- Carries the title of a low-voltage switchboard, to be read from about 2 m.
- Place: the flat, painted steel face of an instrument door.
- Free area on the door: 360 wide × 400 high, between a selector switch on the left, a relay on the right and a row of lamps below.
- The back of the door is taken up by wiring, so nothing may come through.
- One line of text, letters 10 mm high, about twelve characters.
- Indoors behind an outer door; wiped clean now and then.
- Load: none beyond handling.
- Quantity: 60 a year, with wording that may change by order.

Wording changes from order to order, which rules out anything moulded. The plate is cut from 3 mm acrylic sheet, which is rigid enough to stay flat and wipes clean.

Twelve letters 10 mm high take roughly 100 mm, so 140 × 24 mm leaves a margin of 7 mm above and below and about 20 at each end. It fits the free area with plenty to spare.

There are no holes. The plate is stuck to the paint, which keeps the door's back free for wiring. The corners are rounded to 3 mm so that a cloth doesn't catch on them and lift an edge.

CAD program (CadQuery, mm):

```python
"""Legend plate."""

import cadquery as cq

LEGEND = (140, 24, 3)

result = cq.Workplane("XY").box(*LEGEND, centered=(True, True, False)).edges("|Z").fillet(3)
```
